You're designing the back of a toy's hand remote, which also houses its cells. Datum: the lamp's axis, z up from the back face, aerial toward +y.

The front half meets it at z 20 on a 100×73 mm outline with an aerial stub to y 44.5. Bosses of the front come down to z 16 at (±18, 22.7) and (±37, -29), for 2.2×6.5 mm screws with 4.2 mm heads. The board's underside is at z 17.5 and wants support at (±9.5, 17).

Three AAA cells lie along x at y -8.9, 1.8 and 12.5, z 6.9, between contact plates at x ±25.2 that are 9.5 mm high. Those at (25.2, -8.9) and (-25.2, 12.5) are 9 mm wide, each with a 2.4 mm solder tab up to z 15.4; the other two bridge neighbouring cells and are 19.7 mm wide. A 54×34.2×1.5 mm door, centred at (0, 1.8), closes them. It hooks in at x ±21 on the -y side; its M2×8 screw stands at (0, 21.3), head at z 2.4, and needs a lasting thread. Round the screw the door has an ear 6.4 mm wide that reaches y 24.5 and z 3.4; a 4×0.5 mm washer on top of it keeps the screw captive.

Children drop it. 200,000 yearly.

Shell and cell box in one ABS injection moulding save a joint and let the box stiffen the back. It is parted at the seam.

The box opens to the back. Its ceiling is at z 12.4, just over the cells, and its roof at 13.6 leaves 3.9 mm below the board for soldered pins and leads. The contact plates slide into T-slots at both ends. Between them, 50.4 mm takes the 44.3 mm cell with room for dome and spring.

The door lies in a 1.5 mm recess, 3.4 mm deep at its ear, with 0.2 mm of gap. Two gaps in the box's side, open up through the roof so that the mould needs no slides, take its hooks, and a boss holds a brass insert for its screw.

The shell screws sit in deep wells with their heads at z 14.5. With 1.5 mm of floor under the front's bosses, they bite 5 mm. A lip 1.5 mm high keys the halves together, and two slim posts hold up the board.

The part in build123d (millimetres):

```python
"""Remote rear. With the box for three AAA cells, which opens to the back."""

import functools
import math
from build123d import *

DRAFT = 0.6                      # degrees, on injection mouldings
WALL = 1.0                       # of the door's ear, under its screw's head
PLAY = 0.2                       # between mouldings that slide into each other
DOOR_BOSS = 6
TONGUE_W = 4
ST22 = (2.2, 4.2, 1.8, 1.7, 2.5)
CAPTIVE = (2, 3.8, 1.4, 2.2, 2.4)
CAPTIVE_L = 8
RETAINER_D = 4
RETAINER_T = 0.5
INSERT_D, INSERT_L = 3, 3
GRIP_OUTLINE = [(0, 29.7), (12, 29.5), (24, 28.7), (35, 26.3), (41.2, 22.2), (45.5, 15), (48.6, 4), (50, -10), (49.8, -22), (47.5, -33),
                (42.5, -40.4), (35.5, -43.2), (29, -41), (24.7, -35.4), (20.6, -29.4), (14.5, -24.8), (7.5, -23), (0, -22.5)]
SEAM_Z = 20
SHELL_WALL, SHELL_RIM, LIP_H = 1.5, 1.9, 1.5
REAR_ROUND = 6
STUB = [(5.6, 24), (5.6, 37.2), (2.9, 38.7), (2.9, 41.6)]    # radius, y; a ball closes it
STUB_HEX = 5.4                                               # to the corners of its six facets
PCB_Z = 17.5
PCB_RESTS = [(-9.5, 17), (9.5, 17)]
SHELL_SCREWS = [(s * x, y) for x, y in ((18, 22.7), (37, -29)) for s in (-1, 1)]
SHELL_SCREW_SEAT = 14.5
CELL_PITCH = 10.7
CELL_Y = 1.8
CELL_Z = 6.9
CONTACT_X = 25.2
CONTACT_W = 9
CONTACT_H = 9.5
BOX_W, BOX_TOP, BOX_WALL = 32.4, 12.4, 1.2
HATCH_L, HATCH_W, HATCH_SCREW, HATCH_EAR, HATCH_TONGUES = 54, 34.2, (0, 21.3), 3.4, (-21, 21)


def slope(degrees):
    return math.tan(math.radians(degrees))


def both_sides(half):
    """A closed outline from its +x half, which starts and ends on the centre line."""
    return [*half, *[(-p[0], *p[1:]) for p in half[-2:0:-1]]]


def cone(x, y, z0, z1, d, draft=DRAFT):
    """A round boss or core pin, d across at z0, that narrows toward z1."""
    plane = Plane((x, y, z0), z_dir=(0, 0, 1 if z1 > z0 else -1))
    if not draft:
        return Solid.make_cylinder(d / 2, abs(z1 - z0), plane)
    return Solid.make_cone(d / 2, d / 2 - abs(z1 - z0) * slope(draft), abs(z1 - z0), plane)


def block(x, y, z0, z1, w, l, r=0, draft=DRAFT):
    """A rib, pad or pocket, w by l at z0 with corner radius r, that narrows toward z1."""
    with BuildPart() as part:
        for z, less in ((z0, 0), (z1, abs(z1 - z0) * slope(draft))):
            with BuildSketch(Plane.XY.offset(z)):
                with Locations((x, y)):
                    RectangleRounded(w - 2 * less, l - 2 * less, r - less) if r else Rectangle(w - 2 * less, l - 2 * less)
        loft(ruled=True)
    return part.part


def insert_seat(x, y, face, start):
    """For a door screw whose head bears at face: the washer's recess at start, free room for the thread, and the insert's seat, which it is drawn onto."""
    top = face + CAPTIVE_L
    return [cone(x, y, start, start + RETAINER_T, RETAINER_D + 2 * PLAY), cone(x, y, top - INSERT_L, start, CAPTIVE[4] + 0.05),
            cone(x, y, top - INSERT_L, top + 1, INSERT_D, 0)]


@functools.cache
def grip_points():
    """Points round the remote's outline, each with its inward direction."""
    curve = Edge.make_spline([Vector(p) for p in both_sides(GRIP_OUTLINE)], periodic=True)
    return [(curve @ (k / 64), (curve % (k / 64)).cross(Vector(0, 0, 1))) for k in range(64)]


def grip_loft(rows):
    """A solid through the outline, set in by so much at each height: rows of (inset, z)."""
    ring = lambda inset, z: Edge.make_spline([p + inward * inset + Vector(0, 0, z) for p, inward in grip_points()], periodic=True, parameters=list(range(65)))
    return Solid.make_loft([Wire([ring(*row)]) for row in rows])


def shell_rows(end, roll, rim=0):
    """From the seam to the flat face at end, over a rounded shoulder."""
    angles = [math.radians(a) for a in (0, 14, 28, 42, 56, 70, 84)]
    lean = 0.5
    return [(rim + lean * math.sin(a) + (roll - rim - lean) * (1 - math.cos(a)) / (1 - math.cos(angles[-1])), SEAM_Z + (end - SEAM_Z) * math.sin(a) / math.sin(angles[-1])) for a in angles]


def stub(wall=0):
    """The aerial stub, or the room in it."""
    tip_r, tip_y = STUB[-1][0] - wall, STUB[-1][1]
    side = [(r - wall, y - wall * (k in (0, 1, 2))) for k, (r, y) in enumerate(STUB)]
    with BuildPart() as part:
        with BuildSketch(Plane.XY.offset(SEAM_Z)):
            with BuildLine():
                Polyline((0, tip_y + tip_r), (0, side[0][1]), *side)
                RadiusArc(side[-1], (0, tip_y + tip_r), -tip_r)
            make_face()
        revolve(axis=Axis((0, 0, SEAM_Z), (0, 1, 0)))
        with BuildSketch(Plane.XZ):
            with Locations((0, SEAM_Z)):
                RegularPolygon(STUB_HEX - wall / math.cos(math.pi / 6), 6)
        extrude(amount=-tip_y - 2 * tip_r, mode=Mode.INTERSECT)
    return part.part


def hatch_outline(gap):
    with BuildSketch() as sketch:
        with Locations((0, CELL_Y)):
            RectangleRounded(HATCH_L + 2 * gap, HATCH_W + 2 * gap, 1.5 + gap)
        with Locations((HATCH_SCREW[0], HATCH_SCREW[1] - 2)):
            SlotCenterToCenter(4, 6.4 + 2 * gap, rotation=90)
    return sketch.sketch


def contact_places():
    """End of the box, middle and width of the four contacts: plus, bridge, bridge, minus."""
    wide = CONTACT_W + CELL_PITCH
    return [(1, CELL_Y - CELL_PITCH, CONTACT_W), (-1, CELL_Y - CELL_PITCH / 2, wide), (1, CELL_Y + CELL_PITCH / 2, wide), (-1, CELL_Y + CELL_PITCH, CONTACT_W)]


def tongue_ways():
    """x, y, width and length of the gaps in the box's side, which take the door's tongues."""
    return [(x, CELL_Y - BOX_W / 2 - 1.6, TONGUE_W + 0.8, 4.4) for x in HATCH_TONGUES]


def tab_slits():
    return [(end * (CONTACT_X + 0.5), y, 1, 3) for end, y, w in contact_places() if w == CONTACT_W]


_, head, _, _, clear = ST22
roof, seat = BOX_TOP + BOX_WALL, SHELL_SCREW_SEAT
with BuildPart() as part:
    add(grip_loft(shell_rows(0, REAR_ROUND)))
    add(stub())
    split(bisect_by=Plane.XY.offset(SEAM_Z), keep=Keep.BOTTOM)
    add(grip_loft([(1.15, SEAM_Z - 0.5), (1.2, SEAM_Z + LIP_H)]))
    with BuildPart(mode=Mode.PRIVATE) as room:
        add(grip_loft([(SHELL_RIM + 0.15, SEAM_Z + 4), *shell_rows(SHELL_WALL, REAR_ROUND + 0.8, SHELL_RIM + 0.3)]))
        add(block(0, CELL_Y, 0, roof, 2 * (CONTACT_X + 1.1 + BOX_WALL) + 0.3, BOX_W + 2 * BOX_WALL + 0.3, 1), mode=Mode.SUBTRACT)
        add(block(0, CELL_Y, 0, 2 * SHELL_WALL, HATCH_L + 3, HATCH_W + 2.6, 2), mode=Mode.SUBTRACT)
        add(block(*HATCH_SCREW, 0, HATCH_EAR + SHELL_WALL, 9.6, 9.6, 3), mode=Mode.SUBTRACT)
        add(block(HATCH_SCREW[0], HATCH_SCREW[1] - 0.6, 0, HATCH_EAR - WALL + CAPTIVE_L, DOOR_BOSS + 0.2, DOOR_BOSS + 1.2, 2.5), mode=Mode.SUBTRACT)
        for x, y in SHELL_SCREWS:
            by_wall = y > 0
            add(block(x, y + by_wall, 0, seat + SHELL_WALL + 1, head + 3.8, head + 3.8 + 5 * by_wall, 3.5), mode=Mode.SUBTRACT)
        for x, y in PCB_RESTS:
            add(cone(x, y, roof - 0.5, PCB_Z, 2.2), mode=Mode.SUBTRACT)
    add(room.part, mode=Mode.SUBTRACT)
    add(stub(SHELL_WALL), mode=Mode.SUBTRACT)
    with BuildSketch():
        add(hatch_outline(PLAY))
    extrude(amount=SHELL_WALL, mode=Mode.SUBTRACT)
    add(block(HATCH_SCREW[0], HATCH_SCREW[1] - 0.5, 0, HATCH_EAR, 6.7, 7.7, 3.3), mode=Mode.SUBTRACT)
    add(insert_seat(*HATCH_SCREW, HATCH_EAR - WALL, HATCH_EAR), mode=Mode.SUBTRACT)
    add(block(0, CELL_Y, 1, BOX_TOP, 2 * CONTACT_X - 2, BOX_W + 0.2, 0.5), mode=Mode.SUBTRACT)
    for end, y, w in contact_places():      # T-slots
        add(block(end * (CONTACT_X + 0.55), y, 1, CELL_Z + CONTACT_H / 2, 1.2, w + 0.4, draft=0.5), mode=Mode.SUBTRACT)
        add(block(end * (CONTACT_X - 0.5), y, 1, CELL_Z + CONTACT_H / 2, 2, w - 1.2, draft=0.5), mode=Mode.SUBTRACT)
    for x, y, w, l in tab_slits():
        add(block(x, y, BOX_TOP - 1, roof + 1, w, l, draft=0), mode=Mode.SUBTRACT)
    for x, y, w, l in tongue_ways():
        add(block(x, y, roof + 1, SHELL_WALL, w + 0.3, l + 0.3), mode=Mode.SUBTRACT)
    for x, y in SHELL_SCREWS:
        add(cone(x, y, -1, seat, head + 1.1), mode=Mode.SUBTRACT)
        add(cone(x, y, seat, seat + 4, clear, 0), mode=Mode.SUBTRACT)
        add(cone(x, y, seat + SHELL_WALL + 1.01, seat + SHELL_WALL, 5.2, 15), mode=Mode.SUBTRACT)       # seat for the front shell's boss

result = part.part
```
